Leads torn out at the case are a common reason for returning small servos, and this part guards against it. A flat three-core lead, 3.75 x 1.25 mm, leaves through a notch 5.4 mm wide and 4.0 mm high in a 1.25 mm aluminium end wall, which is 0.9 mm thick over the lowest 1.4 mm, and 0.8 mm thick from 2.5 to 3.65 mm above the notch's foot, where a cooling groove 0.45 mm deep runs round the outside and into the notch; the notch is open at the bottom until a lid closes it. The lead runs through the notch's centre. Inside the wall there is a space 7.2 mm wide and 1.8 mm deep, into which the circuit board's edge reaches 0.5 mm; outside, up to 5 mm is free. The lead should stand a 20 N pull and repeated bending, and dust must stay out, at -10 to 45 °C near greased gears. The maker needs 10,000 a year.

The notch is open until the lid goes on, so a soft part can be laid in and squeezed as the case closes. NBR rubber stands grease and is moulded in one piece round a blade that leaves the lead's slot.

The middle part is 6.0 x 4.6 mm, 0.6 mm larger than the notch both ways. Closing the lid squeezes it onto the lead and fills the gaps against dust. The slot is the lead's own size, 3.75 x 1.25 mm, so the squeeze presses on the lead from the start.

A flange 6.8 mm wide and 0.9 mm thick lies on each side of the 1.25 mm wall. It overlaps the notch by 0.7 mm at both edges, so as long as the rubber grips the lead, a pull bears on the wall and not on solder joints. The cooling groove passes behind the outer flange, so there only the middle part, squeezed against the 0.8 mm of wall that is left, keeps dust out. Outside, a boot 2.6 mm long tapers to 5.4 x 3.0 mm and spreads the bend away from the metal edge. Whether the grip reaches 20 N has to be tested.

The model, in CadQuery:

```python
"""Grommet. The origin is on the lead's centre line, in the case's end face."""

import cadquery as cq

CASE_WALL = 1.25
CORE_D = 1.25
NOTCH_W, NOTCH_H = 5.4, 4.0  # the lead leaves here
FLANGE_W, FLANGE_T, BOOT_LENGTH, BOOT_TIP = 6.8, 0.9, 2.6, (5.4, 3.0)  # grommet
SQUEEZE = 0.6  # the grommet is this much larger than its notch, and so grips the lead


def lead_way(reach=2 * BOOT_LENGTH):
    """The slot that the flat lead fills."""
    return cq.Workplane("XZ").slot2D(3 * CORE_D, CORE_D).extrude(reach, both=True)


def slab(width, thickness, y):
    """A block as high as the grommet, with its low side at y."""
    return cq.Workplane("XY", origin=(0, y, 0)).box(
        width, thickness, NOTCH_H + SQUEEZE, centered=(True, False, True)
    )


def rounded(width, height, radius):
    return cq.Sketch().rect(width, height).vertices().fillet(radius)


neck = slab(NOTCH_W + SQUEEZE, CASE_WALL, -CASE_WALL)
inner_flange = slab(FLANGE_W, FLANGE_T, -CASE_WALL - FLANGE_T).edges("|Z").fillet(0.44)
outer_flange = slab(FLANGE_W, FLANGE_T, 0).edges("|Z").fillet(0.3)

boot = (
    cq.Workplane("XZ", origin=(0, FLANGE_T, 0))
    .placeSketch(
        rounded(FLANGE_W - 0.8, NOTCH_H - 0.4, 1.0),
        rounded(*BOOT_TIP, 1.2).moved(cq.Location(cq.Vector(0, 0, -BOOT_LENGTH))),
    )
    .loft()
)

grommet = neck.union(inner_flange).union(outer_flange).union(boot).cut(lead_way())

result = grommet
```
